The starter battery of a tracked vineyard machine stands on a flat steel shelf, and needs something under it that keeps it from sliding sideways.

The battery is an L2 case: 242 mm long, 175 wide, 190 high, 15 kg. A strap over its top already holds it down and stops it lengthwise. The strap ends in two feet, bolted to the shelf with M8 bolts 296 mm apart on the battery's long centre line. The same bolts should hold your piece, as the shelf's only other thread here, a spare M10, lies under the battery. The feet reach 14 mm beyond the bolts.

Slopes reach 30% and jolts 3 g. Expect some acid and daily washing, and bare hands when the battery is changed. Quantity: 20 a year.

A flat sheet with two edges folded up does the job. It is 324 mm long, as long as the strap over its feet, so both share the two M8 bolts through 9 mm holes 296 mm apart. The ends stay open: the strap stops the battery there, and water runs out.

Between the lips are 175.6 mm, which leaves the case 0.6 mm of play. They stand 25 mm high. In a 3 g jolt the battery pushes with 15 × 9.81 × 3 = 441 N. Even at the lip's top edge, 23 mm above the floor, that bends 242 mm of 2 mm sheet to about 63 MPa, so S235 is ample.

It is laser-cut and folded twice. The cut edges are broken by 0.3 mm for the hands that lift the battery, and powder coating keeps the acid off the steel.

The part in build123d (millimetres):

```python
"""Battery tray."""

import math
from build123d import *

Z = Vector(0, 0, 1)
CLEAR = {3: 3.4, 4: 4.5, 6: 6.6, 8: 9, 10: 11, 12: 13.5, 16: 17.5}  # ISO 273 clearance holes
EDGE_BREAK = 0.3  # on the cut edges that a hand meets, brushed by hand


def polar(radius, angle, about=(0, 0)):
    return about[0] + radius * math.cos(math.radians(angle)), about[1] + radius * math.sin(math.radians(angle))


BATTERY_SIZE = (242, 175, 190)
STRAP_SPAN = 296
STRAP_T = 2


def outline(*corners):
    """A polygon; a third number rounds that corner."""
    points = [corner[:2] for corner in corners]
    turning = sum(a[0] * b[1] - a[1] * b[0] for a, b in zip(points, points[1:] + points[:1]))
    with BuildSketch() as sketch:
        Polygon(*(points if turning > 0 else points[::-1]), align=None)
        for x, y, *radius in corners:
            if radius and radius[0]:
                fillet(sketch.vertices().sort_by_distance((x, y, 0))[0], radius[0])
    return sketch.sketch


def circles(d, *centres):
    with BuildSketch() as sketch:
        with Locations(*centres):
            Circle(d / 2)
    return sketch.sketch


def pattern(pcd, count, start=0, about=(0, 0)):
    return [polar(pcd / 2, start + 360 * k / count, about) for k in range(count)]


def folded(points, t, radius):
    """Section of a folded sheet: points follow one face, the metal lies to their left, radius is inside the bends."""
    ways = [(Vector(b[:2]) - Vector(a[:2])).normalized() for a, b in zip(points, points[1:])]
    near, far = [], []
    for point, before, after in zip(points, ways[:1] + ways, ways + ways[-1:]):
        turn, inside = before.cross(after).Z, (point[2:] or (radius,))[0]
        across = Z.cross(before + after) * (t / (1 + before.dot(after)))
        radii = (0, 0) if abs(turn) < 1e-6 else (inside + t, inside) if turn > 0 else (inside, inside + t)
        near.append((*point[:2], radii[0]))
        far.append((point[0] + across.X, point[1] + across.Y, radii[1]))
    return outline(*near, *far[::-1])


def brushed(piece, t, size):
    """A piece of sheet t thick, too large to tumble, with its cut edges broken by size; bolt holes and corner reliefs stay as cut."""
    through = lambda edge: edge.geom_type == GeomType.LINE and abs(edge.length - t) < 1e-3
    bolt_hole = lambda edge: edge.is_closed and edge.radius < CLEAR[12] / 2 + 0.1
    with BuildPart() as part:
        add(piece)
        cut = [face for face in part.faces() if any(map(through, face.edges())) and face.area < t * sum(edge.length for edge in face.edges())]
        if size:
            chamfer([edge for face in cut for edge in face.edges() if edge.length > 1 and not through(edge) and not bolt_hole(edge)], size)
    return part.part


STRAP_END = STRAP_SPAN / 2 + 14
edge_break = EDGE_BREAK

half = BATTERY_SIZE[1] / 2 + 0.3 + STRAP_T
with BuildPart() as part:
    extrude(Plane.YZ * folded([(-half, 25), (-half, 0), (half, 0), (half, 25)], STRAP_T, STRAP_T), STRAP_END, both=True)
    extrude(circles(CLEAR[8], *pattern(STRAP_SPAN, 2)), STRAP_T, mode=Mode.SUBTRACT)

result = brushed(part.part, STRAP_T, edge_break)
```
